- Joins a slow charging gear to a pawl that drives the camshaft, and lets the shaft run ahead when its springs are released.
- Camshaft: 20 mm. The hub turns on it with a wrapped bush, 23 mm outside and 20 long.
- Gear: 8 mm wide, with a hexagon hole 30 across flats. Its inner face is the datum.
- Pawl: on the inner side, from 0.2 to 5.9 mm off the datum. It pivots 32.5 mm from the axis and is 22 mm long. Its nose works down to 20.5 mm radius and lifts to 25.4.
- Room: the pawl's carrier turns 6.1 mm inside the datum, a crank 17.5 mm outside it.
- Load: 41 N m, one way: seen from the crank, the hub drives the pawl anticlockwise. Take-up before the pawl drives: 15° at most.
- 20,000 charges, greased.

Three jobs share one axis, so one piece carries ratchet, gear seat and bearing. It is turned from 16MnCr5, then its teeth and hexagon are milled.

Thirty teeth give a 12° step, inside the 15° allowed. They run from 20.5 to 24 mm radius, so the lifted pawl clears them. At about 22 mm radius the pawl pushes with 41/0.022 = 1.9 kN. Between their corner radii, pawl and tooth meet over a face 5.7 wide and only about 1.4 high. That is some 230 MPa, repeated at every charge, so the teeth alone are case-hardened, 0.5 mm deep.

The hexagon is 29.95 across flats and 8 long. The larger ratchet is the gear's shoulder. Beyond the hexagon the hub is round at 29.9 mm, so the gear slides on over it, and a circlip groove there holds it. The 23 mm bore is ground for the bush. The hub ends 0.2 mm short of the crank.

The model, in build123d:

```python
"""Ratchet hub. The gear's inner face, the brief's datum, is on z = 55.5, and z runs outward to the crank."""

import math
from build123d import *

ORIGIN = (0, 0)


def polar(centre, radius, angle):
    return (centre[0] + radius * math.cos(math.radians(angle)), centre[1] + radius * math.sin(math.radians(angle)))


def heading(start, end):
    return math.degrees(math.atan2(end[1] - start[1], end[0] - start[0]))


def acos(ratio):
    return math.degrees(math.acos(ratio))


def meet(a, reach_a, b, reach_b, side):
    """The knee of two links on a and b, left (1) or right (-1) of the line from a to b."""
    span = math.dist(a, b)
    return polar(a, reach_a, heading(a, b) + side * acos((reach_a**2 + span**2 - reach_b**2) / (2 * reach_a * span)))


def seen_from(centre, point, angle=0):
    """A place in the coordinates of a piece that sits on centre, turned by angle."""
    return polar(ORIGIN, math.dist(centre, point), heading(centre, point) - angle)


RUN = 0.05
END_PLAY = 0.2
EDGE = 0.4
HUB_ROOT = 1
CAM = (80, 192)
ANCHOR = (144, 36)
GEAR_X, GEAR_WIDE, GEAR_HEX = 55.5, 8, 30
CAMSHAFT_END = 90
HOUSING_X = (25, 38)
BACKSTOP_WIDE = 15
BACKSTOP_SHIM = 0.3
COLLAR_X = (HOUSING_X[0] - END_PLAY, HOUSING_X[0] - END_PLAY + BACKSTOP_WIDE + 2 * BACKSTOP_SHIM)
CRANK_WIDE = 12
SET_IN = {-1: 0, 1: 5}  # the right crank and spring sit closer to the frame
OVER_CENTRE = 10
DISCHARGED = heading(CAM, ANCHOR) + 360
CHARGED = DISCHARGED - 180 + OVER_CENTRE
CARRIER_X = (COLLAR_X[1], COLLAR_X[1] + 9)
RATCHET_X, RATCHET_TEETH, RATCHET_R = CARRIER_X[1] + END_PLAY, 30, (20.5, 24)
RATCHET_STEP = 360 / RATCHET_TEETH
HUB_BUSH_D = 23
HUB_END = CAMSHAFT_END - SET_IN[1] - CRANK_WIDE - END_PLAY
PAWL_R = 32.5
PAWL_L = 22
PAWL_HUMP = 30
LIFTER_AT = -20
CARRIER_AT = LIFTER_AT - CHARGED - PAWL_HUMP
PAWL = polar(CAM, PAWL_R, CARRIER_AT)


def outline(*corners):
    """A face through corners (x, y) or (x, y, radius)."""
    ends = []
    for k, corner in enumerate(corners):
        here = Vector(*corner[:2])
        a, b = ((Vector(*corners[j % len(corners)][:2]) - here).normalized() for j in (k - 1, k + 1))
        if len(corner) == 2:
            ends.append([here])
        else:
            half, r = math.radians(a.get_angle(b)) / 2, corner[2]
            ends.append([here + a * (r / math.tan(half)), here + (a + b).normalized() * (r / math.sin(half) - r), here + b * (r / math.tan(half))])
    with BuildSketch(mode=Mode.PRIVATE) as sketch:
        with BuildLine():
            for before, end in zip(ends[-1:] + ends, ends):
                if (before[-1] - end[0]).length > 1e-6:
                    Line(before[-1], end[0])
                if len(end) == 3:
                    ThreePointArc(*end)
        make_face()
    return sketch.sketch


def hexagon(flats):
    return outline(*[polar(ORIGIN, flats / math.sqrt(3), 60 * k) for k in range(6)])


def pad(sketch, start, end, plane=Plane.XY, mode=Mode.ADD):
    extrude(plane.offset(start) * sketch, amount=end - start, dir=plane.z_dir, mode=mode)


def spin(*corners, mode=Mode.ADD):
    revolve(Plane.XZ * outline(*corners), Axis.Z, mode=mode)


def groove(d, wide, start, way=1):
    end = start + way * wide
    spin((d / 2, start), (d / 2 + 4, start), (d / 2 + 4, end), (d / 2, end), mode=Mode.SUBTRACT)


def bore(d, start, end, edge=EDGE):
    """A hole along z with both mouths chamfered."""
    spin((0, start), (d / 2 + edge, start), (d / 2, start + edge), (d / 2, end - edge), (d / 2 + edge, end), (0, end), mode=Mode.SUBTRACT)


CIRCLIP = {8: (7.6, 3.2, 1.5, 0.8), 10: (9.6, 3.3, 1.8, 1), 12: (11.5, 3.3, 1.8, 1), 20: (19, 4, 2.6, 1.2), 30: (28.6, 5, 3.5, 1.5)}  # DIN 471: groove, lug, back, thickness


def circlip_groove(d, face, way):
    groove(CIRCLIP[d][0], CIRCLIP[d][3] + 0.1, face, way)


def gear_hub(d, face, end, root=HUB_ROOT):
    """A hub from a wheel's face, where it is filleted, to its chamfered end."""
    foot = [(d / 2 + 1.5 * root, face), (d / 2, face, root)] if root else [(d / 2, face)]
    step = math.copysign(EDGE, end - face)
    spin((0, face - step), (foot[0][0], face - step), *foot, (d / 2, end - step), (d / 2 - EDGE, end), (0, end))


def pawl_face(radius, play=0):
    """Where the drive pawl's tip crosses this radius of the ratchet."""
    return meet(CAM, radius, PAWL, PAWL_L - play, -1)


teeth = [(*seen_from(CAM, pawl_face(r), -k * RATCHET_STEP), corner) for k in range(RATCHET_TEETH) for r, corner in zip(RATCHET_R[::-1], (0.2, 0.8))]
with BuildPart() as hub:
    pad(outline(*teeth), RATCHET_X, GEAR_X)
    pad(hexagon(GEAR_HEX - RUN), GEAR_X, GEAR_X + GEAR_WIDE)
    gear_hub(GEAR_HEX - 2 * RUN, GEAR_X + GEAR_WIDE, HUB_END, root=0)
    circlip_groove(GEAR_HEX, GEAR_X + GEAR_WIDE, 1)
    bore(HUB_BUSH_D, RATCHET_X, HUB_END)

result = hub.part
```
